- Closes the lower end of an upright housing in which a brush motor floats up and down, and carries that motor's guides.
- Datum: the brush's axis and the underside of the housing's foot.
- The foot has an 88 mm hole, crossed by a slot 124 mm long and 22 mm wide. Four M6 threads lie on a 57 mm radius, at 45° to the slot.
- Two guide posts, 10 mm thick with M8 threads, stand upright 51 mm to each side, in line with the slot.
- The turning brush shaft is 25 mm thick and passes through the middle.
- The brush's hub is 90 mm across and comes up to 8 mm below the datum.
- Loads: 4.5 kg resting on the disc when the head is lifted, and 14 N·m of peak motor torque through the posts.
- Spray and grit from below. The disc must come off for service.

One plate can be both the cover and the base of the guides, so that motor, posts and cover come out together. The space under the foot is 8 mm. At 6 mm the disc leaves 2 mm to the rising hub and gives the M8 posts almost five turns of thread. The torque loads each post with 14 / (2 × 0.051) = 137 N.

The disc is 134 mm across and covers the ends of the slot by 5 mm. Four 6.6 mm holes on the 57 mm radius clear the M6 screws. The middle hole is 28 mm: 1.5 mm round the shaft, enough for it to run free while most of the spray stays out.

Stainless 304 suits the wet place. The laser cuts the round and all the holes, and the two for the posts are then tapped M8.

CAD program (CadQuery, mm):

```python
"""Motor disc. It shuts the housing from below, and carries the two posts.

z = 0 is its lower face, 6 mm under the brief's datum. The posts stand on its upper face, in line along x.
"""

import cadquery as cq

CLEAR = {3: 3.4, 4: 4.5, 5: 5.5, 6: 6.6, 8: 9, 10: 11, 16: 17.5}  # ISO 273 clearance holes
BAR_D = 25
FOOT_SCREW_R = 57
MOTOR_DISC_D = 134
MOTOR_DISC_T = 6
SLIDE_R = 51

result = (
    cq.Workplane("XY")
    .circle(MOTOR_DISC_D / 2)
    .circle((BAR_D + 3) / 2)
    .extrude(MOTOR_DISC_T)
    .workplane(origin=(0, 0, 0))
    .polarArray(FOOT_SCREW_R, 45, 360, 4)
    .circle(CLEAR[6] / 2)
    .cutThruAll()
    .workplane(origin=(0, 0, 0))
    .polarArray(SLIDE_R, 0, 360, 2)
    .circle(8 / 2)
    .cutThruAll()
)
```
